End fitting that joins a thin metal bellows to a KF40 vacuum port. Depths are from the seal face.

- **Centring ring:** its lip, 41 mm across, enters 2 mm into a standard recess, 41.2 mm across and 2.5 mm deep. Its O-ring seals on the face around it.
- **Clamp:** grips a rim 55 mm across and 3 mm thick, with a back at 15°. It reaches 8 mm deep, over a neck of at most 44.5 mm.
- **Bellows:** a stainless 304 cuff, 40.3 mm outside and 0.2 mm thick, enters from behind. It widens at 30° to 41.4 mm at 14 mm depth. Once in place it can be expanded and its end flared. The first fold starts at 15.9 mm.
- **Load:** 350 N along the axis.
- **Service:** high vacuum inside, helium-tight, no trapped gas, bakes at 150 °C.
- **Quantity:** 10,000 a year, at low cost.

The cuff is too thin to carry a clamp or a seal, so this part gives it a stiff seat and a place to weld. Stainless 304 matches the cuff and welds to it without filler.

It is turned from thick-walled tube, which needs less than half the metal of solid bar. Seal face and recess are cut in one chucking to run true.

The bore is 40.4 mm, 0.1 mm over the cuff, and runs right through to the recess floor. The weld can then be made from the vacuum side, leaving no crevice open to the vacuum. A 30° cone at the back receives the cuff's step and locates the flange. A second cone at the floor backs the flared end, 0.25 mm deep in radius. Both cones run into the bore with a 1 mm radius, so the thin cuff is not creased.

The neck uses the full 44.5 mm, for a 2.05 mm wall, and ends at 14 mm, beyond the clamp. Exposed edges are broken by 0.2 mm.

CAD program (CadQuery, mm):

```python
"""Flange. A weld stub, with its seal face on z = 0."""

from math import radians, tan
import cadquery as cq

RIM_D = 55
RIM_T = 3
TAPER = 15
RECESS_D = 41.2
RECESS_DEPTH = 2.5
NECK_D = 44.5
TAPER_END = RIM_T + (RIM_D - NECK_D) / 2 * tan(radians(TAPER))
FLANGE_L = 14
NECK_R = 1
RECESS_R = 0.1
EDGE = 0.2
ROOT_D = 41
PLY = 0.2
BORE = 40
CUFF_D = BORE + 2 * PLY  # drawn at the full ply, which rolling thins by up to 0.05 inside the neck
STEP = (ROOT_D - BORE) / 2
FLARE = 0.25
CONE = 30  # of step and flare, from the axis
CONE_R = 1
STEP_L, FLARE_L = STEP / tan(radians(CONE)), FLARE / tan(radians(CONE))
SEAT = [(CUFF_D / 2 + STEP, FLANGE_L), (CUFF_D / 2, FLANGE_L - STEP_L),
        (CUFF_D / 2, RECESS_DEPTH + FLARE_L), (CUFF_D / 2 + FLARE, RECESS_DEPTH)]  # radius, depth from the seal face


def corners(*places):
    """A selector of the sketch's corners at each (radius, height)."""
    nearest = [cq.selectors.NearestToPointSelector((r, z, 0)) for r, z in places]
    return sum(nearest[1:], nearest[0])


# Recess for the centring ring, rim, clamp taper, neck and the seat of the cuff
profile = (
    cq.Sketch()
    .polygon([(RECESS_D / 2, RECESS_DEPTH), (RECESS_D / 2, 0), (RIM_D / 2, 0), (RIM_D / 2, RIM_T),
              (NECK_D / 2, TAPER_END), (NECK_D / 2, FLANGE_L), *SEAT, (RECESS_D / 2, RECESS_DEPTH)])
    .vertices(corners((NECK_D / 2, TAPER_END))).fillet(NECK_R).reset()
    .vertices(corners((RECESS_D / 2, RECESS_DEPTH))).fillet(RECESS_R).reset()
    .vertices(corners(*SEAT[1:3])).fillet(CONE_R).reset()
    .vertices(corners((RECESS_D / 2, 0), (RIM_D / 2, 0), (RIM_D / 2, RIM_T), (NECK_D / 2, FLANGE_L)))
    .chamfer(EDGE).reset()
)

result = cq.Workplane("XZ").placeSketch(profile).revolve(360, (0, 0, 0), (0, 1, 0))
```
